The upper half of a wearable chair's telescopic leg. Datum: knee axis; z up the leg, y toward the wearer.

- Knee: two flanged bushes, 12 × 10 mm, flange 18 × 1, between steel plates 33.8 mm apart.
- Thigh beam: its tail stops the straight leg on the sloping front below the knee, z −15 to −23.
- Lock bar, 6 × 8 mm with 1 mm round edges, crosses at z −43.5 and slides +8/−6.5 mm. A seated wearer presses it toward +y with 155 N m about the knee. A 9.4 mm wide post carries it from +y, on a 9 mm spring at y 11.3 that stands at z −75.
- A selector slides on a 46 × 34 mm oval below z −75. Its catch, top at z −96.25, reaches in to y 17.4 and must be stopped from rising, on 4 mm at x ±6.6. Pressed in, it passes to the +8 setting, where the same stops must halt it 4 mm down.
- Strut: 40 × 28 mm oval, nose 60 mm above a 16 mm square sprung button that faces −y. The nose's last 20 mm taper with the bore, to 13.8 mm in front of the axis. Five stations, z −190 to −334; 1,470 N. Foot up to 612 mm below the knee.
- Buffer: 7 mm stem at z −155, on the back.
- Stop screw: 3.5 × 13 mm tapping screw at z −386, driven from +y, head seated at y 23.5. It runs in a groove of the strut and keeps the strut from falling out.
- 40,000 a year.

Barrel, tongue and tube are one injection moulding in PA6-GF30, because a joint between them would sit where the moment is greatest. At 40,000 a year the long core and side cores pay.

The core needs 0.5 degrees of draft, so the tube widens from 46 to 50 mm. Straight ribs in the bore guide the strut despite the taper. The moment puts 155 / 0.612 = 253 N across the foot, and the strut prises the mouth's back wall, which therefore swells from 2.6 to 5 mm. The front wall is 1.3 mm thicker where the strut's nose presses at full length.

The loaded bar pushes toward the wearer, so four ribs stand there, 25 mm out from the axis. The post runs in the 9.8 mm channel between the middle two. The bar's slot ends in 2 mm radii.

Five 16.4 mm windows take the button; outer frames and an inner band deepen their edges. Two small lugs stop the catch. Buttresses inside stop the strut when it is pushed home.

CAD program (build123d, mm):

```python
"""Outer tube."""

import math
from contextlib import contextmanager
from build123d import *

RIB_DRAFT = 0.6
CORE_DRAFT = 0.5
PLAY = 0.2  # a side, between mouldings that slide
LEAD_IN = 0.6
SCREW_PILOT = 3
BAR_W = 6
BAR_H = 8
BAR_Z = -43.5
SELECTOR_UP, SELECTOR_DOWN = 8, 6.5  # from its middle setting
BARREL_R, BARREL_W, BARREL_RIM, HUB_R, SPOKE = 17, 33.4, 2.8, 10.3, 3
HUB_W = 31.7  # the bushes' flanges lie sunk in the barrel
BUSH_SEAT = 12
BUSH_L = 10
BEAM_SKIN = 3
FLAT = 12  # the straight part of the oval section
TUBE_TOP, TUBE_WAIST, TUBE_END = -75, -110, -400
TUBE_R, MOUTH_R, MOUTH_WALL, TUBE_CAP = 17, 19, 2.6, 3.5
COLLAR_R, COLLAR_Z = 21.4, (-352, -380)  # at the mouth the back wall swells to a collar, on which the strut prises
GUIDE_W, GUIDE_X, GUIDE_RAMP = 2, 4.8, 12  # ribs in the bore, which bear in the middle of the collar
SWELL_Z, SWELL_L, SWELL_W, SWELL_H = -268, 90, 15, 1.3  # the front wall is thicker where the nose of the drawn-out strut presses
GUSSET_X, GUSSET_T, GUSSET_END = 5.5, 3, -112  # the tongue's webs run on inside the tube
BUTTRESS_Y, BUTTRESS_TOP = (6.6, 7), -94  # the front two run further, and stop the strut's nose when it is pushed home
TONGUE, TONGUE_BACK, TONGUE_R, TONGUE_EDGE = 33, 15, 10, 2.5
SPINE_W, SPINE_CREST = 13, 16.8
TONGUE_PITCH, TONGUE_RIB, TONGUE_FLOOR, TONGUE_CELLS = 10, 1.4, 7, 7
TONGUE_CELL_Z = -10.5
SPINE_SLOT, SPINE_SKIN, SPINE_SLOT_TOP = 5, 3.3, -12
ROOT_FLARE = (-40, -71)  # the tongue's back fills out to the tube's section
TONGUE_FRONT, TONGUE_FULL, TONGUE_HEEL = 25, (-31, -56), ((19, -82), (12, -89))  # four deep ribs on the wearer's side
CHANNEL_W, FRONT_RIB, SLOT_WALL = 9.8, 3.4, 3.5
SLOT_R, SLOT_RUN = 2, 0.6  # the bar's slot runs out in round corners, on which the bar stops
BAR_TRAVEL = (BAR_Z + BAR_H / 2 + SELECTOR_UP + SLOT_RUN, BAR_Z - BAR_H / 2 - SELECTOR_DOWN - SLOT_RUN)
POST_WALL = 2.4
POST_TRAVEL = (BAR_TRAVEL[0] + POST_WALL, BAR_TRAVEL[1] - POST_WALL)
SLOT_FRONT = BAR_W / 2 + 0.1 + SLOT_WALL
LUG_X, LUG_W, LUG_H, LUG_Y = 6.6, 4, 2.5, 20.3  # for the selector's catch
HEIGHT_STEP, BUTTON_Z = 36, -262
WINDOW_Z = [BUTTON_Z + k * HEIGHT_STEP for k in range(-2, 3)]
HEIGHT_TRAVEL = 2 * HEIGHT_STEP + 1.5  # past the end windows, so that the button bears before the stops
FRAME_W, FRAME_H, FRAME_BEVEL = 2.7, 0.7, 0.3  # round each window
MARK_BELOW, MARK_R, MARK_DEPTH = 14.5, 2, 0.7
STOP_Z, STOP_BOSS_D, STOP_SEAT = -386, 8.5, 23.5
BUMPER_Z = -155
STEM_D = 7
LATCH_Z = -97
LATCH_T = 1.5
STRUT_R = 14
STRUT_TOP = 60
HOME_Z = BUTTON_Z + HEIGHT_TRAVEL + STRUT_TOP
BUTTON = 16
BUTTON_R = 3
SIDES = (-1, 1)


@contextmanager
def drafted(plane, amount, draft, mode=Mode.ADD):
    """A sketch on the plane, extruded with draft into true planes and cones: it narrows as it leaves the plane."""
    with BuildSketch(plane) as outline:
        yield outline
    root = plane if amount > 0 else plane.reverse()
    solids = extrude(outline.sketch, amount=abs(amount), dir=root.z_dir, mode=Mode.PRIVATE).solids()
    add([solid.draft(solid.faces() - solid.faces().filter_by(root), root, draft) for solid in solids], mode=mode)


def tan(degrees):
    return math.tan(math.radians(degrees))


def oblong(u0, u1, v0, v1, mode=Mode.ADD, radius=0):
    """A rectangle between two pairs of edges, in the open sketch."""
    with Locations(((u0 + u1) / 2, (v0 + v1) / 2)):
        if radius:
            RectangleRounded(abs(u1 - u0), abs(v1 - v0), radius, mode=mode)
        else:
            Rectangle(abs(u1 - u0), abs(v1 - v0), mode=mode)


def at_y(y):
    """The plane at y, with x across and z up."""
    return Plane.XZ.offset(-y)


def at_x(x):
    """The plane at x, with y across and z up."""
    return Plane.YZ.offset(x)


def ridged(reach, bottom, top):
    """An outline in y and z whose ends fall away from the parting line by their draft."""
    fall = reach * tan(RIB_DRAFT)
    return [(0, bottom), (reach, bottom + fall), (reach, top - fall), (0, top), (-reach, top - fall), (-reach, bottom + fall)]


def oval(radius, z):
    with BuildSketch(Plane.XY.offset(z)) as section:
        SlotCenterToCenter(FLAT, 2 * radius)
    return section.sketch


def rounded(corners, mode=Mode.ADD):
    """An outline through corners (u, v, radius), in the open sketch."""
    with BuildSketch(mode=Mode.PRIVATE) as outline:
        Polygon(*[corner[:2] for corner in corners], align=None)
        for u, v, radius in corners:
            fillet(outline.vertices().sort_by_distance((u, v))[0], radius)
    add(outline.sketch, mode=mode)


def tongue_ramp(z):
    """The tongue's front, where it rises from the barrel."""
    return TONGUE / 2 + (TONGUE_FRONT - TONGUE / 2) * z / TONGUE_FULL[0]


def tube_radius(z):
    return TUBE_R + (MOUTH_R - TUBE_R) * max(TUBE_WAIST - z, 0) / (TUBE_WAIST - TUBE_END)


def tube_section(z, back=None):
    """The tube's oval at z; its back half may be deeper."""
    radius = tube_radius(z)
    edge = FLAT / 2 + radius
    with BuildSketch(Plane.XY.offset(z)) as section:
        with BuildLine():
            for depth in (-(back or radius), radius):
                flat = Line((abs(depth) - edge, depth), (edge - abs(depth), depth))
                TangentArc(flat @ 0, (-edge, 0), tangent=(-1, 0))
                TangentArc(flat @ 1, (edge, 0), tangent=(1, 0))
        make_face()
    return section.sketch


def tube_skin():
    with BuildPart() as skin:
        shank = [tube_section(z) for z in (TUBE_TOP + 1, TUBE_WAIST, COLLAR_Z[0])]
        collar = [tube_section(z, COLLAR_R) for z in (COLLAR_Z[1], TUBE_END)]
        loft(shank + collar, ruled=True)
    return skin.part


def tube_core():
    """The drafted bore, less straight ribs that guide the strut, a band that thickens the wall at the windows, and gussets under the tongue, which stop the strut."""
    top, guide, mouth = TUBE_TOP - TUBE_CAP, STRUT_R + PLAY, MOUTH_R - MOUTH_WALL
    with BuildPart() as core:
        with drafted(Plane.XY.offset(TUBE_END), top - TUBE_END, CORE_DRAFT):
            SlotCenterToCenter(FLAT, 2 * mouth)
        with BuildSketch(Plane.XY.offset(TUBE_END)):
            with GridLocations(2 * GUIDE_X, 0, 2, 1):
                Rectangle(GUIDE_W, 2 * MOUTH_R)
            Rectangle(FLAT + 2 * MOUTH_R, GUIDE_W)
            SlotCenterToCenter(FLAT, 2 * guide, mode=Mode.SUBTRACT)
        extrude(amount=top - TUBE_END, mode=Mode.SUBTRACT)
        # the band runs out where the collar rises, so that the wall stays even
        with BuildSketch(Plane.YZ):
            Polygon((-guide, top), (-MOUTH_R, top), (-MOUTH_R, TUBE_END - 10), (-guide, COLLAR_Z[0]), align=None)
        extrude(amount=GUIDE_X, both=True, mode=Mode.SUBTRACT)
        with BuildPart(mode=Mode.SUBTRACT):
            with drafted(Plane.XY.offset(top), HOME_Z - top, RIB_DRAFT):
                with GridLocations(2 * GUSSET_X, 0, 2, 1):
                    Rectangle(GUSSET_T, 2 * TUBE_R)
            with BuildSketch(Plane.YZ):
                buttress = [(BUTTRESS_Y[0], BUTTRESS_TOP, 4), (BUTTRESS_Y[1], HOME_Z - 2, 0.5)]
                rounded([(0, top, 4), *buttress, (-guide - 1, HOME_Z - 2, 0.5), (-guide - 1, GUSSET_END - 2, 0.5)])
            extrude(amount=TUBE_R, both=True, mode=Mode.SUBTRACT)
        # the ribs begin with a ramp that leads the strut in
        loft([oval(mouth - LEAD_IN, TUBE_END), oval(guide - LEAD_IN, TUBE_END + GUIDE_RAMP)], ruled=True)
    return core.part


def tongue_pockets():
    """Three channels between the ribs on the wearer's side. The outer ones are deeper above and below the bar's slot; the middle one is open to the bar."""
    mouth, foot = at_y(TONGUE_FRONT + 0.5), TONGUE_HEEL[1][1] - 1
    inner, outer = CHANNEL_W / 2 + FRONT_RIB, TONGUE / 2 - FRONT_RIB - PLAY
    with BuildPart() as cores:
        for x0, x1, (top, end) in ((-outer, -inner, BAR_TRAVEL), (-CHANNEL_W / 2, CHANNEL_W / 2, POST_TRAVEL), (inner, outer, BAR_TRAVEL)):
            rooms = [(-BARREL_R - PLAY, top + SLOT_WALL), (end - SLOT_WALL, TUBE_TOP + 0.3)] + ([POST_TRAVEL] if x0 == -x1 else [])
            for floor, spans in ((SLOT_FRONT, [(-HUB_R, foot)]), (BEAM_SKIN - TONGUE_FLOOR, rooms)):
                with drafted(mouth, TONGUE_FRONT + 0.5 - floor, RIB_DRAFT):
                    for span in spans:
                        oblong(x0, x1, *span, radius=1.5)
    return cores.part


def spine_cores():
    """Three slots that hollow the spine from the wearer's side."""
    top, end = POST_TRAVEL
    with BuildPart() as cores:
        with drafted(at_y(TONGUE_BACK), TONGUE_BACK + SPINE_CREST - SPINE_SKIN, RIB_DRAFT):
            for high, low in ((SPINE_SLOT_TOP, top + SLOT_WALL), POST_TRAVEL, (end - SLOT_WALL, TUBE_TOP + 0.3)):
                oblong(0.1 - SPINE_SLOT / 2, SPINE_SLOT / 2 - 0.1, low + 0.3, high - 0.3, radius=1)
    return cores.part


def tube_side_cores(side):
    """The bush seat, the pockets between the barrel's spokes, and the lock bar's slot."""
    face = side * BARREL_W / 2
    seat = [(BARREL_W / 2, 0), (BARREL_W / 2, HUB_R + 0.5), (HUB_W / 2, HUB_R + 0.3), (HUB_W / 2, BUSH_SEAT / 2 + LEAD_IN), (HUB_W / 2 - LEAD_IN, BUSH_SEAT / 2),
            (HUB_W / 2 - BUSH_L - PLAY, BUSH_SEAT / 2), (0, BUSH_SEAT / 2 - 0.3), (0, 0)]
    with BuildPart() as cores:
        with drafted(at_x(face), -side * (BARREL_W - BARREL_RIM) / 2, RIB_DRAFT):
            Circle(BARREL_R - BARREL_RIM)
            Circle(HUB_R, mode=Mode.SUBTRACT)
            for angle in (0, 60, 120):
                Rectangle(2 * BARREL_R, SPOKE, rotation=angle, mode=Mode.SUBTRACT)
        # slot and seat are straight, so that bar and bush bear along their whole length
        with BuildSketch(at_x(face)):
            oblong(-BAR_W / 2 - 0.1, BAR_W / 2 + 0.1, *BAR_TRAVEL, radius=SLOT_R)
        extrude(amount=-face)
        with BuildSketch(Plane.XY):
            Polygon(*[(side * x, r) for x, r in seat], align=None)
        revolve(axis=Axis.X)
    return cores.part


def tongue_cells():
    """A zigzag of ribs on each side of the spine."""
    x0, x1 = SPINE_W / 2, TONGUE / 2 - TONGUE_EDGE
    with BuildSketch() as cells:
        for k in range(TONGUE_CELLS):
            z = TONGUE_CELL_Z - k * TONGUE_PITCH
            for base, tip, top in ((x1 + TONGUE_RIB / 2, x0 - TONGUE_RIB / 2, z), (x0 - TONGUE_RIB / 2, x1 + TONGUE_RIB / 2, z + TONGUE_PITCH / 2)):
                with BuildSketch(mode=Mode.PRIVATE) as cell:
                    Polygon((base, top), (base, top - TONGUE_PITCH), (tip, top - TONGUE_PITCH / 2), align=None)
                    offset(amount=-TONGUE_RIB / 2, kind=Kind.INTERSECTION)
                add(cell.sketch)
        oblong(0, TONGUE, TUBE_TOP + TONGUE_RIB, 0, Mode.INTERSECT)
        mirror(about=Plane.YZ)
    return cells.sketch


def window_outline(plane, z, wider=0):
    with BuildSketch(plane) as window:
        with Locations((0, z)):
            RectangleRounded(BUTTON + 2 * (PLAY + wider), BUTTON + 2 * (PLAY + wider), BUTTON_R + wider)
    return window.sketch


foot = TONGUE_HEEL[1][1]
with BuildPart() as tube:
    # latticed tongue with a round spine
    with BuildSketch(Plane.XY.offset(TUBE_TOP - 1)):
        RectangleRounded(TONGUE, 2 * TONGUE_BACK, TONGUE_R)
        with Locations((0, SPINE_W / 2 - SPINE_CREST)):
            Circle(SPINE_W / 2 - 0.1)
        oblong(-TONGUE, TONGUE, 0, TONGUE, Mode.SUBTRACT)
    extrude(amount=1 - TUBE_TOP)
    with BuildPart():
        with drafted(Plane.XZ, TUBE_R, RIB_DRAFT):
            oblong(-TONGUE / 2, TONGUE / 2, TUBE_TOP - 1, ROOT_FLARE[0])
        extrude(oval(SPINE_CREST - PLAY, TUBE_TOP - 1), amount=-TUBE_TOP, mode=Mode.INTERSECT)
        with BuildSketch(Plane.YZ):
            Polygon((0, ROOT_FLARE[0]), (TONGUE_R - TONGUE_BACK, ROOT_FLARE[0]), (-TUBE_R, ROOT_FLARE[1]), (-TUBE_R, TUBE_TOP - 1), (0, TUBE_TOP - 1), align=None)
        extrude(amount=TONGUE, both=True, mode=Mode.INTERSECT)
    with drafted(at_y(-BARREL_R), TONGUE_FLOOR - BARREL_R, RIB_DRAFT, Mode.SUBTRACT):
        add(tongue_cells())
    # its deep front, which runs out on the tube
    with BuildPart():
        with drafted(Plane.XZ, -TONGUE_FRONT, RIB_DRAFT):
            oblong(-TONGUE / 2, TONGUE / 2, foot - 1, 1)
        with BuildSketch(Plane.YZ):
            Polygon((0, 0), (tongue_ramp(0), 0), *((TONGUE_FRONT, z) for z in TONGUE_FULL), *TONGUE_HEEL, (0, foot), align=None)
        extrude(amount=TONGUE, both=True, mode=Mode.INTERSECT)
    add(tongue_pockets(), mode=Mode.SUBTRACT)
    # barrel
    with BuildSketch(Plane.YZ):
        Circle(BARREL_R)
    extrude(amount=BARREL_W / 2, both=True)
    # tube, with a drafted shoulder
    with BuildPart():
        add(tube_skin())
        with BuildSketch(Plane.YZ):
            Polygon(*ridged(COLLAR_R + 1, TUBE_END - 1, TUBE_TOP), align=None)
        extrude(amount=2 * MOUTH_R, both=True, mode=Mode.INTERSECT)
    with drafted(at_y(tube_radius(SWELL_Z) + SWELL_H), 2 * SWELL_H, -50):
        with Locations((0, SWELL_Z)):
            SlotOverall(SWELL_L, SWELL_W, rotation=90)
    # boss for the stop screw
    with drafted(at_y(TUBE_R), TUBE_R - STOP_SEAT, 5):
        with Locations((0, STOP_Z)):
            Circle(STOP_BOSS_D / 2)
    # two lugs for the selector's catch
    with drafted(at_y(TUBE_R - 1), TUBE_R - 1 - LUG_Y, RIB_DRAFT):
        with Locations([(side * LUG_X, LATCH_Z + (LATCH_T + LUG_H) / 2) for side in SIDES]):
            Rectangle(LUG_W, LUG_H)
    # five framed windows, with a mark under each
    for z in WINDOW_Z:
        top = -tube_radius(z) - FRAME_H
        loft([window_outline(at_y(top + 2), z, FRAME_W + 0.6), window_outline(at_y(top), z, FRAME_W - 0.8)], ruled=True)
        land = at_y(top + FRAME_BEVEL)
        extrude(window_outline(land, z), amount=-7, mode=Mode.SUBTRACT)
        loft([window_outline(land, z), window_outline(land.offset(2 * FRAME_BEVEL), z, 4 * FRAME_BEVEL)], ruled=True, mode=Mode.SUBTRACT)
        with Locations((0, MARK_DEPTH - MARK_R - tube_radius(z - MARK_BELOW), z - MARK_BELOW)):
            Sphere(MARK_R, mode=Mode.SUBTRACT)
    add([tube_core(), spine_cores(), *(tube_side_cores(side) for side in SIDES)], mode=Mode.SUBTRACT)
    for z, diameter, way in ((BUMPER_Z, STEM_D, 1), (STOP_Z, SCREW_PILOT, -1)):
        with BuildSketch(Plane.XZ):
            with Locations((0, z)):
                Circle(diameter / 2)
        extrude(amount=way * STOP_SEAT, mode=Mode.SUBTRACT)

result = tube.part
```
